Two folding blades turn on steel sleeves of 12 mm, 56 mm apart, between the aluminium halves of a propeller hub. Their roots are 10 mm thick and would scrape on the anodised metal. Design what lies between, the same for below and above the blades. Datum: the middle between the sleeves.

The hub's gap is 12.3 mm, and about 0.3 mm of play should remain. Two posts of 10 mm stand 24 mm to either side of the datum, square to the sleeves' line. The hub ends 44 mm from the datum along that line. A rubber pad round each sleeve presses the stack lightly together. The piece must slide against the blade, stay still on the hub, and need no grease in rain and dust. We use 3,200 a year.

Acetal slides dry, takes up little water and comes as flat sheet, so I cut the piece from 1 mm stock by laser. Two of them and the 10 mm root leave 0.3 mm in the gap.

Single discs would turn with the blades and wear the hub. I join both discs into one piece, and each sleeve then keeps the other eye from turning. It also means one piece to fit per side.

The eyes are 32 mm wide, which takes them just to the hub's end. Their holes are 12.4 mm, an easy fit on the sleeves. The bridge is 14 mm wide and passes between the posts, which leave 38 mm. Fillets of 4 mm ease it into the eyes, where it would tear first.

The model, in build123d:

```python
"""Friction washer. One twin washer lies under both blades and one over them; the two sleeves keep it from turning."""

from build123d import *

PIVOT_R = 28
SLEEVE_D = 12
WASHER_D = 32
WASHER_BRIDGE = 14
WASHER_T = 1

with BuildPart() as washer:
    with BuildSketch() as plan:
        Rectangle(2 * PIVOT_R, WASHER_BRIDGE)
        with GridLocations(2 * PIVOT_R, 0, 2, 1):
            Circle(WASHER_D / 2)
        fillet([v for v in plan.vertices() if abs(v.X) < PIVOT_R], 4)
        with GridLocations(2 * PIVOT_R, 0, 2, 1):
            Circle(SLEEVE_D / 2 + 0.2, mode=Mode.SUBTRACT)
    extrude(amount=WASHER_T)

result = washer.part
```
